Two equal posts join a robot's round tool adapter to the plate that carries its suction cups.

Datum for each post: its axis, at the adapter's underside.
- From above, an M4 screw comes through the adapter and reaches 7.3 mm below the underside.
- The cup plate stands upright behind the post. Its face is 5 mm from the post's axis, and its top edge 12 mm below the adapter.
- An M4 thread in the plate, 17 mm below the adapter, takes a screw from the front.
- Sideways load of 20 N on the cups, 91 mm below the adapter, shared by both posts.
- The tool is in plain view and often handled.
- 200 posts a year.

The plate's face lies 5 mm from the axis, so 10 mm square bar touches it without any milling. I saw 6061-T6 bar to 22 mm, drill and tap it, tumble it and anodise it.

At 22 mm the post overlaps the plate by 10 mm. Its flat side then keeps the plate square, and a single cross screw is enough.

The top has an M4 thread 9 mm deep for the 7.3 mm of screw. The drill runs on to 11.1 mm and stays 3.6 mm above the cross hole, so the two screws can't meet. The cross hole is 4.5 mm, 17 mm down.

Each post takes 10 N. At the cross hole the lever is 74 mm, and the 5.5 mm of width that remain see about 8 MPa. A thinner bar would do for strength but wouldn't reach the plate.

CAD program (build123d, mm):

```python
"""Tool post. Hangs from z = 0."""

from build123d import *

PITCH = {3: 0.5, 4: 0.7, 5: 0.8, 6: 1.0, 8: 1.25, 10: 1.5, 12: 1.75, 16: 2.0}  # ISO 261 coarse
CLEAR = {3: 3.4, 4: 4.5, 5: 5.5, 6: 6.6, 8: 9.0, 10: 11.0, 12: 13.5}  # ISO 273 medium
TAP_DRILL = {3: 2.5, 4: 3.3, 5: 4.2, 6: 5.0, 8: 6.8, 10: 8.5, 16: 14.0}
RUN_OUT = 3  # pitches drilled past a blind thread
TOOL_POST = (10, 10, 22)
POST_SCREW = 17
POST_THREAD = 9
FORWARD = Plane((0, 0, 0), (1, 0, 0), (0, -1, 0))


def moved(plane, x=0, y=0, z=0):
    return Plane(plane.from_local_coords((x, y, z)), plane.x_dir, plane.z_dir)


def rod(plane, d, start, end, d_end=None):
    if d_end is None:
        return Solid.make_cylinder(d / 2, end - start, plane.offset(start))
    return Solid.make_cone(d / 2, d_end / 2, end - start, plane.offset(start))


def turned(profile, plane=Plane.XY):
    """The solid of a closed (radius, height) profile."""
    return plane * Solid.revolve(Face(Wire.make_polygon([(r, 0, z) for r, z in profile])), 360, Axis.Z)


def cut(*tools):
    add(tools, mode=Mode.SUBTRACT)


def drilled(plane, points, d, depth, above=0.5):
    return [rod(moved(plane, x, y), d, -depth, above) for x, y in points]


def tapped(plane, points, size, depth, blind=True):
    """Threads at their major diameter; under a blind one the drill runs on."""
    if not blind:
        return drilled(plane, points, size, depth)
    core, floor = TAP_DRILL[size] / 2, -depth - RUN_OUT * PITCH[size]
    return [turned([(0, 0.5), (size / 2, 0.5), (size / 2, -depth), (core, -depth), (core, floor), (0, floor)], moved(plane, x, y)) for x, y in points]


width, depth, height = TOOL_POST
with BuildPart() as post:
    Box(width, depth, height, align=(Align.CENTER, Align.CENTER, Align.MAX))
    cut(*tapped(Plane.XY, [(0, 0)], 4, POST_THREAD), *drilled(FORWARD.offset(depth / 2), [(0, -POST_SCREW)], CLEAR[4], depth + 1))

result = post.part
```
